Our carrying strap has a leather face that looks good but stretches. We need the layer beneath it that does the pulling. The face is 1.4 mm thick; it will be cut to your outline and glued on top.

Draw it in the robot's coordinates, where the button frame that holds one end has its centre at x 0, y 87.5, and the strap's underside is at z 69.5. The places below are measured from that centre. The frame's sleeve passes through the strap and needs a rounded hexagon 27 mm wide and 40.3 mm long, plus 4.5 mm round holes for its bosses at (±14, ±6). Its rim covers 35.4 x 48.7 mm and clamps both layers into 1.8 mm. The other end hangs on a stud with a 6.2 mm neck at y -185.5, under a 16.6 mm head. Between them the strap lies flat, or arches over a hand while the stud slides up to 14 mm toward the frame.

The pull is 77 N along the strap, over and over, often wet. 60,000 a year.

Woven polyester doesn't stretch much, doesn't mind water and bends easily over a hand. At 0.6 mm it makes 2 mm with the face, so the rim squeezes the pair by 0.2 mm.

The head is 37.8 mm wide, a little more than the rim, so that a leather edge shows all round. Its weakest section is beside the bosses, where 2.65 mm is left on each side. At 90 N a millimetre of width that holds 2 x 2.65 x 90 = 477 N, six times the pull.

The tail narrows to 25 mm, which is comfortable in the hand and still wider than the stud's head. Beside the 6.4 mm stud hole 18.6 mm remain, and more than 9 mm behind it, so the hole doesn't tear out.

It is cut on a steel-rule die. The same die cuts the leather, so the edges match. Woven polyester frays when it is cut cold, and that would eat into the 2.65 mm strips beside the bosses, which the sum counts in full. So the cloth is bought with a thin, soft polyurethane coat, which binds the threads before they are cut.

The part in CadQuery (millimetres):

```python
"""Strap backing.

Drawn in the robot's coordinates: the button frame's centre is at x 0, y 87.5, and the strap's underside at z 69.5.
"""

import math
import cadquery as cq

TOP = 69.5


def both_ends(places):
    """Some points, and the same turned half round the origin."""
    return [*places, *[(-x, -y) for x, y in places]]


BUTTON_Y, STUD_Y = 87.5, -98
CAP_HALF_W = 9.9
CAP_TIP = 18.2
CAP_SLOPE = 34
CAP_R = 8
SLEEVE_OUT = 3.4
STRAP_OUT = 9
BACKING_T = 0.6  # the woven layer under the strap's face, which takes the pull
STRAP_TAIL = [(CAP_HALF_W + STRAP_OUT, -61.5), (12.5, -71.5), (12.5, -103.4), (6.4, -110.1)]
STRAP_END = -111.1
STUD_NECK_D = 6.2
BEZEL_SCREWS = [(x, y) for x in (-14, 14) for y in (-6, 6)]
BEZEL_BOSS_D = 4.2


def hexagon(grow=0):
    """The button's rounded hexagon, or one that runs parallel to it."""
    half, tip = CAP_HALF_W + grow, CAP_TIP + grow / math.cos(math.radians(CAP_SLOPE))
    side = tip - half * math.tan(math.radians(CAP_SLOPE))
    corners = both_ends([(half, side), (0, tip), (-half, side)])
    return cq.Sketch().polygon([*corners, corners[0]]).vertices().fillet(CAP_R + grow).reset()


def bezel_opening():
    """Room for the sleeve and bosses of the button frame, the bezel."""
    plane = cq.Workplane("XY", origin=(0, BUTTON_Y, TOP))
    sleeve = plane.placeSketch(hexagon(SLEEVE_OUT + 0.2)).extrude(BACKING_T)
    bosses = (
        cq.Workplane("XY", origin=(0, BUTTON_Y, TOP))
        .pushPoints(BEZEL_SCREWS)
        .circle(BEZEL_BOSS_D / 2 + 0.15)
        .extrude(BACKING_T)
    )
    return sleeve.union(bosses)


def strap_blank():
    head = CAP_TIP + STRAP_OUT / math.cos(math.radians(CAP_SLOPE))
    half = STRAP_TAIL[0][0]
    right = [*STRAP_TAIL[::-1], (half, BUTTON_Y + head - half * math.tan(math.radians(CAP_SLOPE)))]
    corners = [(0, STRAP_END), *right, (0, BUTTON_Y + head), *[(-x, y) for x, y in right[::-1]]]
    return (
        cq.Sketch()
        .polygon([*corners, corners[0]])
        .vertices(cq.selectors.BoxSelector((-50, 0, -1), (50, 200, 1)))
        .fillet(CAP_R + STRAP_OUT)
        .reset()
        .vertices(cq.selectors.BoxSelector((-50, STRAP_END + 0.1, -1), (50, 0, 1)))
        .fillet(4.5)
        .reset()
        .vertices("<Y")
        .fillet(28)
        .reset()
    )


stud_hole = (
    cq.Workplane("XY", origin=(0, STUD_Y, TOP))
    .circle(STUD_NECK_D / 2 + 0.1)
    .extrude(BACKING_T)
)

backing = (
    cq.Workplane("XY", origin=(0, 0, TOP))
    .placeSketch(strap_blank())
    .extrude(BACKING_T)
    .cut(bezel_opening())
    .cut(stud_hole)
)

result = backing
```
